- Front right corner post of a packaging cell; it carries the roof, from which robot arms hang.
- Datum: the post's centre at its lower end; x outward, y to the rear.
- Plates are welded on at z = 0 and z = 1,870 mm.
- The lower plate stands on an M24 levelling foot, which pivots 115 mm below the datum.
- A knee of 100 × 100 mm, welded to the rear side from z = 1,675 to 1,816, carries the post on to the roof's girder: 80 × 200 mm with 6 mm walls, 2,240 mm from post to post.
- On the inner side, facing −x:
  - floor rail, two M10 screws at y = 74, z = 30 and 65;
  - door pivots, M6 at y = −68 and −16, z = 12 and 1,857;
  - cladding, seven M6 at y = −94, from z = 160 in steps of 266.
- The cladding's inside lies at y = −136 and x = 118.
- A 25 mm cable entry faces the rear at z = 535.
- Loads: 6 kN down, 400 N sideways at the top, a 45 kg door. The top may move 0.5 mm.
- 100 a year, indoors.

Stiffness decides the section; 6 kN of weight is little for any post of this height. A hollow section of 120 × 220 mm with 8 mm walls has 12.2 × 10⁶ mm⁴ in its weaker direction. Pivoting on its foot, 115 mm below its lower end, it bends by 400 × 1,985³ / (3 × 210,000 × 12.2 × 10⁶) = 0.41 mm. The roof's girder, with 15.1 × 10⁶ mm⁴, bends too and adds 400 × 1,985² × 2,240 / (6 × 210,000 × 15.1 × 10⁶) = 0.19 mm.

So on a levelling foot the top moves 0.6 mm, which is 0.1 mm too much. The foot's designer is therefore asked for a pedestal under each post instead: the same section, welded under the lower plate in line with the post, and 130 mm high with its base plate of 240 × 220 × 25 mm. About 10 mm of shims level it, and four M16 anchors, 30 mm outside its long sides, bolt it to the floor. They are set from a template before the cell comes, since plate and rail leave no room to drill from above. Clamped there, the top moves at most 400 × 2,035³ / (3 × 210,000 × 12.2 × 10⁶) = 0.44 mm, even without the roof's help. The pedestal is a piece of its own, and the post below stays the same on it.

The 8 mm wall also takes the M6 threads for pivots and cladding directly, with eight turns each. The rail's M10 screws get clearance holes instead, for nuts welded inside.

The hollow serves as a cable duct, which the rear entry opens.

It is sawn from S235 stock, and a jig places all holes, since the door's two pivots must line up over 1,845 mm. Coating follows welding.

The model, in CadQuery:

```python
"""Post right."""

import cadquery as cq

POST_W, POST_D, POST_WALL = 120, 220, 8
POST_Y = 1352
POST_Z, PLATE_T = 165, 20
ROOF_Z = 2055
POST_L = ROOF_Z - PLATE_T - POST_Z
POST_CABLE_Z = 700
CLAD_SCREW_Y = 1446
CLAD_SCREW_Z = [325 + 266 * k for k in range(7)]
RAIL_BOLT_Y, RAIL_BOLT_Z = 1278, (195, 230)
PIVOT_Y = 1400
PIVOT_Z = (167, 2012)
BLOCK_T = 20
BLOCK_SCREWS = (-20, 32)
ENTRY_D = 25
CLEAR = {3: 3.4, 4: 4.5, 5: 5.5, 6: 6.6, 8: 9, 10: 11, 12: 13.5, 16: 17.5}


def rounded_bar(w, h, r, length):
    return cq.Workplane("XY").rect(w, h).extrude(length).edges("|Z").fillet(r)


def tube(w, h, wall, length):
    outer = rounded_bar(w, h, 1.5 * wall, length)
    return outer.cut(rounded_bar(w - 2 * wall, h - 2 * wall, 0.5 * wall, length))


inside = -POST_W / 2
side = cq.Workplane("YZ", origin=(inside, 0, 0))
back = cq.Workplane("XZ", origin=(0, POST_D / 2, 0))

clad_screws = [(POST_Y - CLAD_SCREW_Y, z - POST_Z) for z in CLAD_SCREW_Z]
rail_bolts = [(POST_Y - RAIL_BOLT_Y, z - POST_Z) for z in RAIL_BOLT_Z]
block_screws = [(POST_Y - PIVOT_Y + y, z + BLOCK_T / 2 - POST_Z) for y in BLOCK_SCREWS for z in PIVOT_Z]

result = (
    tube(POST_W, POST_D, POST_WALL, POST_L)
    .cut(side.pushPoints(clad_screws).circle(6 / 2).extrude(POST_WALL))
    .cut(side.pushPoints(rail_bolts).circle(CLEAR[10] / 2).extrude(POST_WALL))
    .cut(side.pushPoints(block_screws).circle(6 / 2).extrude(POST_WALL))
    .cut(back.center(0, POST_CABLE_Z - POST_Z).circle(ENTRY_D / 2).extrude(POST_WALL))  # cable entry
)
```
